The stator of a 200 W servo motor consists of twelve equal stacks, each 27 mm long and wound by itself before they join into a ring. Design the sheet they are stacked from. The ring is 54.1 mm outside, to be gripped by a housing, and 28 mm in the bore, round a ten-pole magnet rotor that turns at up to 6000 rpm. Each coil has 176 turns of 0.25 mm wire over 0.2 mm paper. Moulded caps at the stack's ends locate by a 1.5 mm peg, 24.8 mm from the axis. Neighbouring stacks must find each other by themselves and be welded from outside without spoiling the gripped surface. At 12,000 motors a year, that makes 144,000 stacks.

At 0.5 mm a stack takes 54 sheets, or 7.8 million a year, so they are stamped. The strip is M400-50A with bonding varnish, pierced and blanked in one stroke. Thinner sheet would lose less at the 500 Hz of full speed, but needs more strokes for each stack.

The tooth is 4.8 mm wide and widens to 5.6 at the tip, which leaves slot openings of about 1.7 mm in the finished ring. That would be tight for a winding needle, but here the tooth is wound in the open. The yoke is 3.45 mm deep behind the tooth and about 2.4 mm at the joints, half the tooth's width, since the flux parts to both sides. The 1.6 mm hole for the peg lies on the tooth's centre line, where it parts.

A round tongue of 0.58 mm radius on one flank fits a 0.6 mm groove on the next sheet. The outer corners are cut back by 0.25 mm, so that the weld lies below the gripped diameter.

CAD program (OpenSCAD, mm):

```openscad
// Tooth lamination.

$fn = 96;

TEETH = 12;
SHEET = 0.5;
STATOR_D = 54;
STATOR_BORE = 28;
BOND = 0.02;
STATOR_GRIP = 0.1;
WELD_GROOVE = 0.25;
TOOTH_W = 4.8;
TIP_W = 5.6;
TIP_EDGE_Y = 14.6;
TIP_Y = 15.2;
YOKE_Y = 23.6;
TONGUE_R = 0.6;
TONGUE_CIRCLE_R = 25.7;
PEG_HOLE = 1.6;
PIN_Y = 24.8;

eps = 0.01;

function polar(r, angle) = [r * cos(angle), r * sin(angle)];

function arc(r, from, to, steps = 32) =
    [for (i = [0 : steps]) polar(r, from + (to - from) * i / steps)];

module tooth_outline() {
    half = 180 / TEETH;
    r = (STATOR_D + STATOR_GRIP) / 2;
    heel = YOKE_Y * tan(half);
    tip_angle = asin(TIP_W / STATOR_BORE);
    rim_angle = half - WELD_GROOVE / r * 180 / PI;
    flank = [
        [TIP_W / 2, TIP_EDGE_Y],
        [TOOTH_W / 2, TIP_Y],
        [TOOTH_W / 2, YOKE_Y],
        [heel, YOKE_Y],
        polar(r - WELD_GROOVE, 90 - half)
    ];
    other = [for (i = [len(flank) - 1 : -1 : 0]) [-flank[i][0], flank[i][1]]];

    difference() {
        union() {
            polygon(concat(
                flank,
                arc(r, 90 - rim_angle, 90 + rim_angle),
                other,
                arc(STATOR_BORE / 2, 90 + tip_angle, 90 - tip_angle)
            ));
            translate(polar(TONGUE_CIRCLE_R, 90 - half))
                circle(TONGUE_R - BOND);
        }
        translate(polar(TONGUE_CIRCLE_R, 90 + half))
            circle(TONGUE_R);
    }
}

difference() {
    linear_extrude(SHEET)
        tooth_outline();
    translate([0, PIN_Y, -eps])  // for the end caps' pegs
        cylinder(h = SHEET + 2 * eps, r = PEG_HOLE / 2);
}
```
